Between an M5 fixing screw and the 3 mm plastic foot of a power module sits a sleeve that first presses the foot down like a spring, with about 330 N, and then lands on the heat sink and takes the rest of the screw's 4000 N. Measured from the foot's underside on the screw's axis, the heat sink lies 0.25 mm below at first, the foot may bend by 0.15 mm, the screw's head bears at 7.5 mm, the hole must be 5.5 mm, and the case's end wall stands 5.6 mm from the axis. The foot is moulded round the sleeve. The cabinet is dry, and 400,000 are needed a year.

Two forces take two paths, so the bush has a shank and a collar.

The shank ends 0.1 mm below the foot. With the heat sink 0.25 mm away, it lands after exactly the 0.15 mm allowed. At 8 mm outside and 5.5 mm inside its section is 26.5 mm², so 4000 N gives 151 MPa, which cold-headed C10C steel carries.

A smooth shank would have nothing to key it in the moulded foot against turning or being pushed up. So a straight knurl of 24 flutes, 0.2 mm deep and 2 mm long, is rolled on after heading, midway in the foot's 3 mm. The flutes end 0.5 mm short of the foot's two faces, so the plastic in them stops the bush from sliding as well as from turning. The metal that rolling pushes up between them stands less than 0.1 mm proud, and the plastic moulded round it takes that up. Across the flutes 25.6 mm² are left, and 4000 N gives 156 MPa, which the steel still carries.

The collar is 10 mm across and bears on top of the 3 mm foot. Its ring outside the shank is 28 mm², so 330 N presses the plastic with 12 MPa. It clears the end wall by 0.6 mm and runs up to the screw's seat at 7.5 mm.

One step and a straight bore suit cold heading with a pierced hole, which wastes far less steel than turning at 400,000 a year. The top outer edge is rounded 0.3 mm. Zinc plating is enough for a dry cabinet.

CAD program (build123d, mm):

```python
"""Bush."""

from build123d import *

FOOT_T = 3
FIX_D = 5.5
BUSH_D, BUSH_H, BUSH_EDGE = 10, 7.5, 0.3
SHANK_D, SHANK_PROUD = 8, 0.1  # the bush lands when it has bent the foot down by 0.15, with 330 N
FLUTES, FLUTE_L, FLUTE_DEPTH = 24, 2, 0.2  # straight knurl, rolled on after heading; its closed ends key the shank lengthwise too

with BuildPart() as bush:
    with BuildSketch(Plane.XZ) as half:
        Polygon((FIX_D / 2, -SHANK_PROUD), (SHANK_D / 2, -SHANK_PROUD), (SHANK_D / 2, FOOT_T), (BUSH_D / 2, FOOT_T),
                (BUSH_D / 2, BUSH_H), (FIX_D / 2, BUSH_H), align=None)
        fillet(half.vertices().sort_by_distance((BUSH_D / 2, BUSH_H))[0], BUSH_EDGE)
    revolve(axis=Axis.Z)
    # Knurl, midway in the moulded foot
    with BuildSketch(Plane.XY.offset((FOOT_T - FLUTE_L) / 2)):
        with PolarLocations(SHANK_D / 2, FLUTES):
            RegularPolygon(FLUTE_DEPTH, 4)
    extrude(amount=FLUTE_L, mode=Mode.SUBTRACT)

result = bush.part
```
